Each forearm of a toy robot has an oval window on its outer side, to be filled by a raised coloured stud. It is pure decoration, but a loose one could choke a child.

- Window: 14.4 x 8.4 mm, an ellipse with straight sides, its long axis along the arm, through a wall 1.5 mm thick. The wall is curved, and its outside lies about 1 mm lower at the window's back edge than at the end toward the elbow.
- Behind the wall at least 2.4 mm is free.
- The stud should stand out as a smooth dome, without dents or sink marks.
- It must withstand a 70 N pull and never come out in play.
- It is fitted from outside, after the forearm's shell is moulded.
- One a forearm, two a toy: 600,000 a year.

A stud that nobody needs to remove can be glued, which holds all round and needs no hooks. It is moulded in ABS of the paint's colour, like a small cap, and painted before fitting. Its whole skirt is masked, since glue on paint holds no better than the paint, and the strip of skirt that shows at the window's back edge still has the right colour.

The skirt's oval measures 14.25 x 8.25 mm, so 0.15 mm of play in the window leaves room for glue. A skirt 2.2 mm deep passes right through the 1.5 mm wall, except at the back edge, where the wall lies 1 mm lower and 2.2 - 1 = 1.2 mm of the skirt is in the window. Its rim is 36 mm long, which gives at least 36 x 1.2 = 43 mm² of bond, and 70 N stresses that to only 1.6 MPa. A dome no larger than the skirt would have nothing to stop it in the window, which is larger all round, and could be pushed through before the glue sets. So the foot of the dome measures 15.4 x 8.4 mm, as wide as the window and 1 mm longer, and reaches 0.5 mm past the window at each end of the oval. There it rests on the wall, though toward the elbow only on both sides of its tip, which overhangs the groove round the elbow's disc. The stud is pressed in until it stops there, and the shell lies with its window up until the glue has set.

The dome rises 2.8 mm. Inside it is hollow and follows the outside, with a wall of 1.3 mm at the top, which thins to about 1.2 mm toward the ends of the oval. A solid dome would be 5 mm thick with its skirt, and would sink as it cools.

Both ends of the oval are alike, so the same stud fits either arm and either way round.

The part in build123d (millimetres):

```python
"""Forearm stud."""

from build123d import *

STUD_WALL = 1.3
STUD_GAP = 0.15
ARM_STUD_SKIRT = 2.2
ARM_STUD_SIZE = (14.4, 8.4, 2.8)
ARM_STUD_LIP = 0.5  # how far the dome reaches past each end of the window, to rest on the wall
SUB = Mode.SUBTRACT


def point(way, u, v, h):
    h = h if way[0] == "+" else -h
    return Vector({"X": (h, u, v), "Y": (u, h, v), "Z": (u, v, h)}[way[1]])


def dome(way, at, length, width, h0, rise):
    """An oval stud on the height h0, its length along v."""
    rings = [(1, 0), (0.93, 0.25), (0.78, 0.55), (0.58, 0.78), (0.36, 0.92), (0.1, 1)]
    return Solid.make_loft([oval(way, at, length * size, width * size, h0 + rise * up) for size, up in rings])


def oval(way, at, length, width, h):
    return Wire([Edge.make_ellipse(length / 2, width / 2, Plane(point(way, *at, h), x_dir=point(way, 0, 1, 0), z_dir=point(way, 0, 0, 1)))])


def joined(first, *more):
    return first.fuse(*more).solid()


def stud_hollow(size, wall):
    length, width, rise = size[0] - 2 * wall, size[1] - 2 * wall, size[2] - wall
    return joined(dome("+Z", (0, 0), length, width, 0, rise), Solid.extrude(Face(oval("+Z", (0, 0), length, width, 0)), Vector(0, 0, -4)))


size = ARM_STUD_SIZE
depth = ARM_STUD_SKIRT

length, width, rise = size
with BuildPart() as cap:
    with BuildSketch():
        Ellipse((width - STUD_GAP) / 2, (length - STUD_GAP) / 2)
    extrude(amount=-depth)
    add(dome("+Z", (0, 0), length + 2 * ARM_STUD_LIP, width, 0, rise))
    add(stud_hollow(size, STUD_WALL), mode=SUB)

result = cap.part
```
